- Joins the two crossing levers of pruning shears. One lever swings 64° on it; the other holds it fast.
- Heights are measured from the plane where the levers meet.
- Below, the swinging lever: 4.5 mm thick, hardened, with a 9 mm bore countersunk to 10.2 mm at its outer face.
- Above, the fixed lever: tapped M7 x 1 from 0.5 to 4.5 mm. A standard M7 nut, 5.5 mm high, locks on top of it at about 8 N m.
- Side load: 1,700 N from the swinging lever, centred 2.35 mm below the plane.
- The swinging lever must have no shake. The owner must be able to take up wear with a screwdriver and a spanner.
- Sap, grit and rain, with occasional grease.
- Quantity: 10,000 a year.

Two needs pull apart: a hard surface for the lever to turn on, and a tough thread. 16MnCr5, case-hardened only on the head and journal, gives both.

The journal is 8.96 mm, for 0.04 mm of play in the bore. It ends 0.8 mm below the meeting plane, so the bolt can be screwed further in as the faces wear. The neck above it is 6.35 mm and carries 1,700 / 31.7 = 54 MPa in shear. Bending at the first engaged thread is 1,700 N x 2.85 mm / 18.9 mm³ = 256 MPa.

The 15 mm head bears on a ring 2.4 mm wide outside the countersink. A 0.5 mm fillet eases the corner beneath it. A slot 1.6 mm wide holds the bolt still while the nut is tightened.

Before the thread is rolled, the diameters step down toward the tip, and the head is less than twice the journal. So the blank can be extruded and headed from wire, and the thread rolled.

The model, in FreeCAD:

```python
"""Pivot bolt. The shear face is z = 0."""

import math

import FreeCAD as App
import Part
from FreeCAD import Vector

FLAT = 4.5
THREAD = 7
RUN_OUT = 6.35
NUT_H = 5.5
NUT_TOP, BOLT_POINT, BOLT_DOME = FLAT + NUT_H, 0.6, 0.4
JOURNAL, JOURNAL_PLAY, END_PLAY = 9, 0.04, 0.01
SHOULDER = -0.8
THREAD_FROM = 0.4
HEAD_D = 15
HEAD_H = 3.2
HEAD_RIM = 1.4
HEAD_FILLET = 0.5
DRIVER_W, DRIVER_DEPTH = 1.6, 1.5  # slot for a screwdriver

under, journal = -FLAT - END_PLAY, (JOURNAL - JOURNAL_PLAY) / 2
rim = Vector(HEAD_D / 2, 0, under - HEAD_RIM)
end = Vector(THREAD / 2 - BOLT_POINT, 0, NUT_TOP - BOLT_DOME)
head_top, bolt_top = Vector(0, 0, under - HEAD_H), Vector(0, 0, NUT_TOP)


def dome_radius(half_width, height):
    return (half_width**2 + height**2) / (2 * height)


def dome_arc(top, edge):
    """Arc from the top of a dome, on the axis, to its edge."""
    height = edge.z - top.z
    radius = dome_radius(edge.x, abs(height))
    x = edge.x / 2
    drop = math.copysign(radius - math.sqrt(radius**2 - x**2), height)
    return Part.Arc(top, Vector(x, 0, top.z + drop), edge).toShape()


fillet_from = Vector(journal + HEAD_FILLET, 0, under)
fillet_to = Vector(journal, 0, under + HEAD_FILLET)
bulge = HEAD_FILLET * (1 - math.sqrt(0.5))
fillet_mid = Vector(journal + bulge, 0, under + bulge)

profile = Part.Wire(
    [
        dome_arc(head_top, rim),
        Part.makePolygon([rim, Vector(HEAD_D / 2, 0, under), fillet_from]),
        Part.Arc(fillet_from, fillet_mid, fillet_to).toShape(),
        Part.makePolygon(
            [
                fillet_to,
                Vector(journal, 0, SHOULDER),
                Vector(RUN_OUT / 2, 0, SHOULDER),
                Vector(RUN_OUT / 2, 0, THREAD_FROM - 0.3),
                Vector(THREAD / 2, 0, THREAD_FROM),
                Vector(THREAD / 2, 0, NUT_TOP - BOLT_DOME - BOLT_POINT),
                end,
            ]
        ),
        dome_arc(bolt_top, end),
        Part.makeLine(bolt_top, head_top),
    ]
)
bolt = Part.Face(profile).revolve(Vector(0, 0, 0), Vector(0, 0, 1), 360)
slot = Part.makeBox(
    HEAD_D,
    DRIVER_W,
    2 * DRIVER_DEPTH,
    Vector(-HEAD_D / 2, -DRIVER_W / 2, under - HEAD_H - DRIVER_DEPTH),
)

result = bolt.cut(slot)
Part.show(result)
```
